A control box with an emergency stop stands over the loading end of a crate feeding machine, and this part carries it and its wiring. The foot is welded against an upright plate 100 mm high, level with the foot's lower end. The box's back leans 34 degrees from the vertical, and the part meets it squarely at a point 522 mm above the foot's end and 129 mm toward the operator. Nine cables, a bundle 26 mm thick, run from the foot into the box and must be protected. Someone may pull on the stop button, 740 mm above the foot's end, with 200 N. One machine has one, so 18 are made a year.

The cables want a smooth, closed way, and a tube gives that and the strength together.

Steel tube of 42.4 x 2.6 mm has a 37.2 mm bore, which leaves room round the 26 mm bundle for a rubber bush at each end. At the top of the foot plate, the pull gives 200 × 0.64 = 128 N m and about 42 MPa.

Meeting a back that leans 34 degrees squarely takes one bend of 56 degrees. I give it a radius of 100 mm on the centre line, so that the bundle can be drawn through. The straight legs follow from the two ends: 382 mm up from the foot and 102 mm to the box. One bend needs no twist setting, and both ends are cut square for welding.

CAD program (build123d, mm):

```python
"""Operator post."""

import math
from build123d import *

LENGTH = 2100
TUBE = 60
REAR_X = TUBE / 2 - LENGTH
TAPPED = 8
LUG_HOLE = 35
SLOPE = 10
ENTRY_X, ENTRY_Z = -2080, 1070
RAIL_LUG_U = (20, 825)
RAIL_SCREW_W = -48
BOX_LEAN = 34
BOX_MIDDLE = (-2095, 1480)
POST_D = 42.4
POST_WALL = 2.6
POST_BEND_R = 100
POST_ENTRY = 65
POST_PLATE = (110, 100)
POST_X, POST_BORE = REAR_X + TUBE / 2 + 2 * TAPPED + POST_D / 2, POST_D - 2 * POST_WALL


def sin(angle):
    return math.sin(math.radians(angle))


def cos(angle):
    return math.cos(math.radians(angle))


def lane_point(u, w, y=0):
    return Vector(ENTRY_X + u * cos(SLOPE) + w * sin(SLOPE), y, ENTRY_Z - u * sin(SLOPE) + w * cos(SLOPE))


BOX_UP = Vector(sin(BOX_LEAN), 0, cos(BOX_LEAN))
LANE_CROSS_TOPS = [lane_point(u, RAIL_SCREW_W).Z - LUG_HOLE for u in RAIL_LUG_U]
POST_FOOT_Z = LANE_CROSS_TOPS[0] - TUBE / 2
POST_END = Vector(BOX_MIDDLE[0], 0, BOX_MIDDLE[1]) - BOX_UP * POST_ENTRY
POST_TANGENT = POST_BEND_R * math.tan(math.radians(90 - BOX_LEAN) / 2)
POST_NECK = (POST_X - POST_END.X) / cos(BOX_LEAN) - POST_TANGENT
POST_RISE = POST_END.Z - (POST_NECK + POST_TANGENT) * sin(BOX_LEAN) - POST_TANGENT - POST_FOOT_Z + POST_PLATE[1] / 2

with BuildPart() as post:
    with BuildLine(Plane.XZ) as path:
        rise = Line((0, 0), (0, POST_RISE))
        bend = JernArc(rise @ 1, rise % 1, POST_BEND_R, 90 - BOX_LEAN)
        PolarLine(bend @ 1, POST_NECK, 180 - BOX_LEAN)
    with BuildSketch():
        Circle(POST_D / 2)
        Circle(POST_BORE / 2, mode=Mode.SUBTRACT)
    sweep(path=path.wire())

result = post.part
```
